An electrical box on a moving carriage is open at the bottom, and metal powder creeps in between box and deck. Please close it. The walls are 1.5 mm steel sheet. Inside they leave 287 mm from side to side and 237 mm from front to back. The two front corners are bends with a 1.5 mm inside radius; the rear corners are sharp. Measured from the deck, the back wall's inner face is straight only from 3 mm upward, because below that it curves out into a foot. A cable grommet in the back wall starts at 24 mm. Nothing stands on the floor, though a dropped tool may land there. No cables pass through it. One per robot, 200 a year.

The brief asks for a dust-tight bottom with no load on it. A flat plate of 1.5 mm DC01, the same sheet as the walls, is enough, and it welds to them without burning through one side first.

It measures 286 × 236 mm, with no flanges, so it is laser-cut and never goes to the press brake. The two front corners are rounded to 2 mm, a little more than the 1.5 mm bends, so they clear the bends even if the plate slides against front and side. The rear corners stay square to close the sharp ones.

The plate is 1 mm smaller each way than the opening. At the full 287 × 237 mm it would have no play: a folded box can easily come out 0.5 mm narrow, and the plate would jam. Set in the middle, it leaves 0.5 mm on every side, which a weld all the way round closes against the powder.

It sits 3 mm above the deck. Lower down, the back wall curves away into its foot and would leave a gap along the whole rear edge. At 3 mm the plate meets the straight part of all four walls, and its top at 4.5 mm stays far below the grommet. It has no holes, so nothing else needs sealing. It is painted with the box.

The part in build123d (millimetres):

```python
"""Junction box floor. z = 0 is the plate's underside, 3 above the deck; y = 0 is the outside of the box's front wall."""

from collections import namedtuple
from build123d import *

SHEET_T = 1.5
Enclosure = namedtuple("Enclosure", "x y width depth height")  # middle of its front edge
JUNCTION_BOX = Enclosure(450, -110, 290, 240, 440)
WELD_GAP = 0.5  # to each wall: play for a box folded narrow, closed by the weld all round


def outline(points):
    """A polygon; a corner's third number is its radius."""
    if sum(a[0] * b[1] - a[1] * b[0] for a, b in zip(points, points[1:] + points[:1])) < 0:
        points = points[::-1]
    with BuildSketch() as sketch:
        Polygon(*[p[:2] for p in points], align=None)
        for p in points:
            if len(p) > 2:
                fillet(sketch.vertices().sort_by_distance((p[0], p[1], 0))[0], p[2])
    return sketch.sketch


def pad(sketch, z0, z1, at=Pos(), mode=Mode.ADD):
    extrude(at * Pos(0, 0, min(z0, z1)) * sketch, abs(z1 - z0), dir=Plane(at).z_dir, mode=mode)


with BuildPart() as floor:
    x, front, back = JUNCTION_BOX.width / 2 - SHEET_T - WELD_GAP, SHEET_T + WELD_GAP, JUNCTION_BOX.depth - SHEET_T - WELD_GAP
    pad(outline([(-x, front, 2), (x, front, 2), (x, back), (-x, back)]), 0, SHEET_T)

result = floor.part
```
